- Turns the worm of a slow outdoor gear drive, at about 18 rpm.
- Datum: worm axis and the shoulder the gear sits against.
- Worm shaft: 9.98 mm seat, 5.2 mm long from the shoulder including a 0.5 mm chamfer at its end, with a flat 4.3 mm from the axis. A thrust bearing, 16 mm across, runs against the gear's other side, 5.5 mm from the shoulder.
- Driving pinion: 13 teeth, module 0.8, 20 degrees, profile shift +0.3, 22 mm away, longer than the gear on both sides.
- Torque: 0.7 N m running, 1.3 N m when the motor stalls; both directions.
- Greased, closed case, frost to summer heat.
- 30,000 a year.

The flat decides the material. At 1.3 N m only one half of it bears, 2.5 mm wide and, as the shaft's seat ends 0.3 mm inside the gear with a 0.5 mm chamfer, 4.7 mm long at its outer edge. The edge pressure is 3 × 1,300 / (4.7 × 2.5²), about 130 MPa. A moulded plastic bore would creep under that; steel does not.

Sintering presses the teeth and the D-shaped bore in one stroke, so nothing has to be cut or broached at 30,000 a year. The gear is then hardened and blackened.

With 22 mm between axes and module 0.8, the pinion's 13 teeth leave 42 for this gear. Its profile shift of −0.3 balances the pinion's +0.3 and keeps the standard distance. At 5.5 mm wide, the gear fills the space from shoulder to bearing and passes the worm's thrust straight on. The bore's flat has 0.03 mm of play.

The part in CadQuery (millimetres):

```python
"""Worm gear."""

import math
import cadquery as cq


def sin(a):
    return math.sin(math.radians(a))


def cos(a):
    return math.cos(math.radians(a))


def tan(a):
    return math.tan(math.radians(a))


def polar(r, a, centre=(0, 0)):
    return (centre[0] + r * cos(a), centre[1] + r * sin(a))


THRUST_W = 5
GEAR_SHOULDER = 27.5
FAR_THRUST = 33.5
GEAR_SEAT_D, GEAR_FLAT = 10, 4.3
POCKET_DEEP = THRUST_W - 0.5
FINAL_TEETH = 42
COARSE = 0.8
SHIFT = 0.3
BACKLASH = 0.06
FINAL_W = FAR_THRUST + POCKET_DEEP - THRUST_W - GEAR_SHOULDER


def teeth(module, count, shift=0.0, backlash=BACKLASH, addendum=1.0):
    """Involute teeth of 20 degrees, one of them on +x."""
    pitch = module * count / 2
    base, tip, root = pitch * cos(20), pitch + module * (addendum + shift), pitch - module * (1.25 - shift)
    thickness = module * (math.pi / 2 + 2 * shift * tan(20)) - backlash

    def half_angle(r):
        pressure = math.acos(min(base / r, 1))
        return math.degrees(thickness / 2 / pitch + tan(20) - math.radians(20) - math.tan(pressure) + pressure)

    start = max(base, root + 0.1 * module)
    flank = [(r, half_angle(r)) for r in (start, 0.55 * start + 0.45 * tip, tip)]
    step, foot = 360 / count, flank[0][1]
    outline = cq.Workplane("XY").moveTo(*polar(start, -foot))
    for middle in (k * step for k in range(count)):
        rising, falling = [polar(r, middle - a) for r, a in flank], [polar(r, middle + a) for r, a in flank[::-1]]
        outline = (
            outline.threePointArc(rising[1], rising[2])
            .threePointArc(polar(tip, middle), falling[0])
            .threePointArc(falling[1], falling[2])
            .threePointArc(polar(root, middle + step / 2), polar(start, middle + step - foot))
        )
    return outline.close()


def d_bore(d=GEAR_SEAT_D, flat=GEAR_FLAT + 0.03):
    half = math.sqrt((d / 2) ** 2 - flat**2)
    return (
        cq.Workplane("XY")
        .moveTo(flat, -half)
        .lineTo(flat, half)
        .threePointArc((-d / 2, 0), (flat, -half))
        .close()
    )


gear = teeth(COARSE, FINAL_TEETH, -SHIFT).extrude(FINAL_W)
gear = gear.cut(d_bore().extrude(FINAL_W))

result = gear
```
